- Cutting half of squeeze-shut sewing snips for thread, cloth and felt. Two identical blades, one turned over about x, work as a pair: 1,000,000 a year.
- Datum: pivot centre, snips shut. Points toward -x, handle toward +x and +y, the blades' meeting plane at z = 0. This blade lies on +z, and closing swings its front toward +y.
- Pivot: a fixed 3.92 mm steel pin. An 8 mm disc spring presses the pair together with 38 N.
- Handle: plastic moulded round the rear of the blade. Its neck leaves the pivot at 42 degrees to +x. Steel may reach x = 22 and y = 20.
- At least 40 mm of edge, with the point 50 to 60 mm from the pivot. The edges must touch wherever they cross, with no setting at assembly, and end crossed by about 1 mm at the points.
- Load: a full squeeze of 150 N, about 70 mm behind the pivot. That makes 1,050 N of cut 10 mm from the pivot, and 10.5 Nm into the handle.
- Damp hands; years without sharpening.

Damp hands and a long-lived edge point to stainless 420, hardened to about 55 HRC. At a million a year I blank it from strip, ream the 4 mm hole for 0.08 mm of play, harden, and grind to 1.8 mm.

Contact along the edges has to be built in. From 8 mm ahead of the pivot the inner face curves 0.2 mm toward the other blade at the point. Closing straightens it, which takes about 3 N at the tips. Around the pivot and on the tang the face stays flat, for the ride.

The edge carries one 55 degree bevel on the outer face, and a 10 degree facet thins the point. At x = -54 the edge lies just above the centre line, so the pair ends crossed.

At least 3.5 mm of steel surrounds the pivot hole. The tang widens to x = 19, y = 17, which gives the plastic long edges to push on. Two 3 mm holes along the neck let resin through.

The part in FreeCAD (millimetres):

```python
"""Blade."""

import math
import FreeCAD as App
import Part
from FreeCAD import Vector

BLADE_T = 1.8
TANG = [(1.5, -5.7, 5), (11, -0.5, 8), (19, 1.3, 2), (19, 17, 3), (11, 17, 4), (-2, 5.4, 2)]  # the tangs ride on each other to 13 behind the pivot
BLANK = [(-56, 0.5, 0.3), (-31, -4, 230), *TANG, (-28, 4, 600)]
EDGE, RUN_OUT, WEDGE = [(-60, -0.4), (-30, 3.2), (-14, 4.4)], (-5, 7), 55
FACET_X, FACET_Z, FACET_SLOPE, FACET_SKEW = -55, 0.2, 10, -40  # thins the tip
BOW, BOW_FROM, BOW_TO = 0.22, -8, -57  # the set: closing bends each blade straight, so the edges press with 3 to 4 N where they cross
PIVOT_HOLE = 4  # reamed
ANCHOR_D, ANCHORS = 3, (11.5, 18.5)  # holes along the neck that the resin fills
NECK = 42
ALONG = (math.cos(math.radians(NECK)), math.sin(math.radians(NECK)))
UP = Vector(0, 0, 1)


def tangent_arc(start, tangent, end):
    """Arc from start to end that leaves start along the unit vector tangent."""
    chord = end - start
    halfway = tangent + chord * (1 / chord.Length)
    middle = start + halfway * (chord.Length / halfway.Length ** 2)
    return Part.Arc(start, middle, end).toShape()


def rounded_polygon(corners, z):
    """Face at height z from corners (x, y, radius)."""
    points = [Vector(x, y, z) for x, y, radius in corners]
    arcs = []
    for i, corner in enumerate(points):
        radius = corners[i][2]
        back = (points[i - 1] - corner).normalize()
        ahead = (points[(i + 1) % len(points)] - corner).normalize()
        half = back.getAngle(ahead) / 2
        length = radius / math.tan(half)
        inward = (back + ahead).normalize()
        middle = corner + inward * (radius / math.sin(half) - radius)
        arcs.append((corner + back * length, middle, corner + ahead * length))
    edges = []
    for i, arc in enumerate(arcs):
        edges.append(Part.LineSegment(arcs[i - 1][2], arc[0]).toShape())
        edges.append(Part.Arc(*arc).toShape())
    return Part.Face(Part.Wire(edges))


def cutting_edge():
    first = Part.Arc(*[Vector(x, y, 0) for x, y in EDGE]).toShape()
    tangent = first.tangentAt(first.LastParameter)
    return Part.Wire([first, tangent_arc(Vector(*EDGE[2], 0), tangent, Vector(*RUN_OUT, 0))])


def facet_plane():
    skew = App.Rotation(Vector(0, 0, 1), FACET_SKEW)
    slope = App.Rotation(Vector(0, 1, 0), -FACET_SLOPE)
    return App.Placement(Vector(FACET_X, 0, FACET_Z), skew * slope)


def make_blade():
    reach = 25
    blade = rounded_polygon(BLANK, -BLADE_T).extrude(UP * (2 * BLADE_T))
    blade = blade.cut(Part.makeCylinder(PIVOT_HOLE / 2, 4 * BLADE_T, Vector(0, 0, -2 * BLADE_T)))
    for s in ANCHORS:
        at = Vector(ALONG[0] * s, ALONG[1] * s, -2 * BLADE_T)
        blade = blade.cut(Part.makeCylinder(ANCHOR_D / 2, 4 * BLADE_T, at))

    # the inner face is ground hollow along the blade, and flat on ride and tang
    bow_from = Vector(BOW_FROM, -reach, 0)
    bow_to = Vector(BOW_TO, -reach, -BOW)
    flat_end = Vector(reach, -reach, 0)
    flat = Part.LineSegment(flat_end, bow_from).toShape()
    bow = tangent_arc(bow_from, Vector(-1, 0, 0), bow_to)
    below = Part.makePolygon([
        bow_to,
        Vector(BOW_TO, -reach, -BLADE_T),
        Vector(reach, -reach, -BLADE_T),
        flat_end,
    ])
    hollow = Part.Face(Part.Wire([flat, bow, *below.Edges])).extrude(Vector(0, 2 * reach, 0))

    edge = cutting_edge()
    first = edge.Edges[0]
    start, along = Vector(*EDGE[0], 0), first.tangentAt(first.FirstParameter)
    side = along.cross(UP)
    rise_x = 2 * BLADE_T * math.cos(math.radians(WEDGE))
    rise_y = 2 * BLADE_T * math.sin(math.radians(WEDGE))
    corners = [(-rise_x, -rise_y), (rise_x, rise_y), (-rise_x, rise_y), (-rise_x, -rise_y)]
    profile = Part.makePolygon([start + side * x + UP * y for x, y in corners])
    bevel = edge.makePipeShell([profile], True, False)

    facet = Part.makeBox(2 * reach, 2 * reach, reach, Vector(-reach, -reach, 0))
    facet.Placement = facet_plane()
    return blade.cut(hollow).cut(bevel).cut(facet)


result = make_blade()
Part.show(result)
```
